A round power socket has to be clamped to the neck of a motor's cable elbow. Datum: the neck's face z = 0, z outward, origin on the socket's axis.

- Neck: 40 square, corner radius 4; four M3 threads 31 apart both ways, 6 deep
- Socket collar: Ø37, 2 thick, with two flats 35.2 apart
- Socket shell: Ø35, ending at z = 27; the cable's nut needs the last 15 mm of it
- A gasket under the collar, 1 mm thick when free, must end up at 0.8 mm
- Tightening the nut by hand tries to turn the socket
- Outdoor-type splash, painted surroundings
- 2,000 a year

The collar's pocket does three jobs. It is 2.8 deep, collar plus squeezed gasket, so the flange lands on the neck and the gasket stops at 0.8 mm. Its two flats, 35.7 apart at the mouth, catch the collar's flats and keep the socket from turning. Its shoulder presses the collar down.

Above the pocket the bore tapers from 35.8 mm at the outer face to about 35.3 mm at the collar. It passes the 35 mm shell and still leaves a shoulder.

The flange is 9 mm thick, which leaves 18 mm of shell and lets an M3 x 14 screw enter the neck by 5 mm. The four cap heads stand 3 mm high and leave a circle of 38.3 mm between them, so a nut wider than that has just the 15 mm it needs, and nothing to spare. Its outline follows the neck, 40 square.

All walls have draft, and the screw holes narrow to 3.3 mm. So a pressure die casting in A380 can be used as it comes from the die, without machining.

The model, in CadQuery:

```python
"""Socket flange. Stands on the elbow's neck, and presses the power socket's collar on its gasket."""

import math

import cadquery as cq

DIE_DRAFT = 1.5
GASKET_GAP = 0.8
CLEARANCE = {3: 3.4, 4: 4.5, 5: 5.5, 6: 6.6}
NECK = 40
NECK_R = 4
NECK_PITCH = 31
NECK_THREAD = 3
CLAMP_T = 9
SHELL_D = 35
SHELL_COLLAR_D = 37
SHELL_COLLAR_T = 2


def corners_of(width, height):
    return [(u * width / 2, v * height / 2) for u, v in ((1, 1), (-1, 1), (-1, -1), (1, -1))]


NECK_HOLES = corners_of(NECK_PITCH, NECK_PITCH)

COLLAR_SEAT = SHELL_COLLAR_T + GASKET_GAP

flange = (
    cq.Workplane("XY")
    .placeSketch(cq.Sketch().rect(NECK, NECK).vertices().fillet(NECK_R))
    .extrude(CLAMP_T, taper=DIE_DRAFT)
)

seat_r = SHELL_COLLAR_D / 2 + 0.2
flat_y = (SHELL_D + 0.7) / 2  # two flats key the socket
flat_x = math.sqrt(seat_r**2 - flat_y**2)
seat = (
    cq.Workplane("XY")
    .moveTo(-flat_x, -flat_y)
    .lineTo(flat_x, -flat_y)
    .threePointArc((seat_r, 0), (flat_x, flat_y))
    .lineTo(-flat_x, flat_y)
    .threePointArc((-seat_r, 0), (-flat_x, -flat_y))
    .close()
    .extrude(COLLAR_SEAT, taper=3)
)
bore = (
    cq.Workplane("XY", origin=(0, 0, CLAMP_T))
    .circle((SHELL_D + 0.8) / 2)
    .extrude(COLLAR_SEAT - CLAMP_T, taper=2.5)
)
holes = (
    cq.Workplane("XY")
    .pushPoints(NECK_HOLES)
    .circle(CLEARANCE[NECK_THREAD] / 2 + 0.2)
    .extrude(CLAMP_T, taper=DIE_DRAFT)
)

result = flange.cut(seat).cut(bore).cut(holes)
```
